On each side of a robot's camera stands a guard hoop of 5.5 mm stainless rod, which people also use as a grip. Design the mount that holds one hoop to the deck.

- The hoop's two straight legs are 87 mm apart, give or take 0.7 mm from bending. The middle of its top bar lies 95 mm above the deck.
- The hoop must lift out for packing, with one common hand tool, reached from the front or above.
- Loads at the hoop's top: 120 N upward when someone snatches the robot up, and 40 N sideways when it rolls over.
- The deck is 2.5 mm aluminium sheet, open to a screwdriver from below during assembly.
- Room on the deck is 23 mm wide and 130 mm long.
- It sees damp, soil and knocks. Two per robot, 600 a year.

One bar under both legs keeps them in line and spreads the load along the thin deck. I mill it from 6061-T6, 111 x 19 x 19.2 mm over all.

The legs stand about 15 mm deep in it. The front socket is round, 5.7 mm, and locates the hoop. The rear one is a slot, 7 mm long in the bar's direction, because the bent span varies: together they take 0.85 mm either way and still hold the leg sideways. Both mouths are countersunk to guide the legs in.

An M5 screw from the front end locks the front leg. At a modest 1,000 N of clamping and 0.15 friction on two sides it holds 300 N, against 120.

Two M4 threads from below, 50 mm apart, fix the bar. The sideways load tips it with 40 x 95 = 3,800 N mm; over half the width, that is 200 N a screw.

The part in CadQuery (millimetres):

```python
"""Hoop base."""

import cadquery as cq

hoop_span = 87
base_l, base_w, base_h, base_corner_r, base_chamfer = 111, 19, 18.5, 4, 0.8
boss_h, collar_d, rib_l, rib_w, rib_x, rib_corner_r = 0.7, 10, 58, 3.6, 4.1, 1.2
socket_d, socket_mouth_d, socket_floor, lock_z = 5.7, 7.6, 4, 10.5
socket_slot_l = 7  # the front socket locates the hoop; under its round mouth the rear one is a slot, which takes the scatter of the bent span
base_screw_y, m4_depth = 25, 10


def level(z):
    return cq.Workplane("XY", origin=(0, 0, z))


def make_hoop_base():
    base = (
        cq.Workplane("XY")
        .box(base_w, base_l, base_h, centered=(True, True, False))
        .edges("|Z")
        .fillet(base_corner_r)
        .faces(">Z")
        .edges()
        .chamfer(base_chamfer)
    )
    collars = level(base_h).rarray(1, hoop_span, 1, 2).circle(collar_d / 2).extrude(boss_h)
    ribs = (
        level(base_h)
        .rarray(2 * rib_x, 1, 2, 1)
        .rect(rib_w, rib_l)
        .extrude(boss_h)
        .edges("|Z")
        .fillet(rib_corner_r)
    )
    base = (
        base.union(collars)
        .union(ribs)
        .copyWorkplane(level(base_h + boss_h))
        .rarray(1, hoop_span, 1, 2)
        .cskHole(socket_d, socket_mouth_d, 90, depth=base_h + boss_h - socket_floor)
    )
    slot = (
        level(socket_floor)
        .center(0, hoop_span / 2)
        .slot2D(socket_slot_l, socket_d, 90)
        .extrude(base_h + boss_h - socket_floor)
    )
    lock_hole = (
        cq.Workplane("XZ", origin=(0, -base_l / 2, lock_z))
        .circle(2.5)
        .extrude(-(base_l - hoop_span) / 2)
    )
    screw_holes = level(0).rarray(1, 2 * base_screw_y, 1, 2).circle(2).extrude(m4_depth)
    return base.cut(slot).cut(lock_hole).cut(screw_holes)


result = make_hoop_base()
```
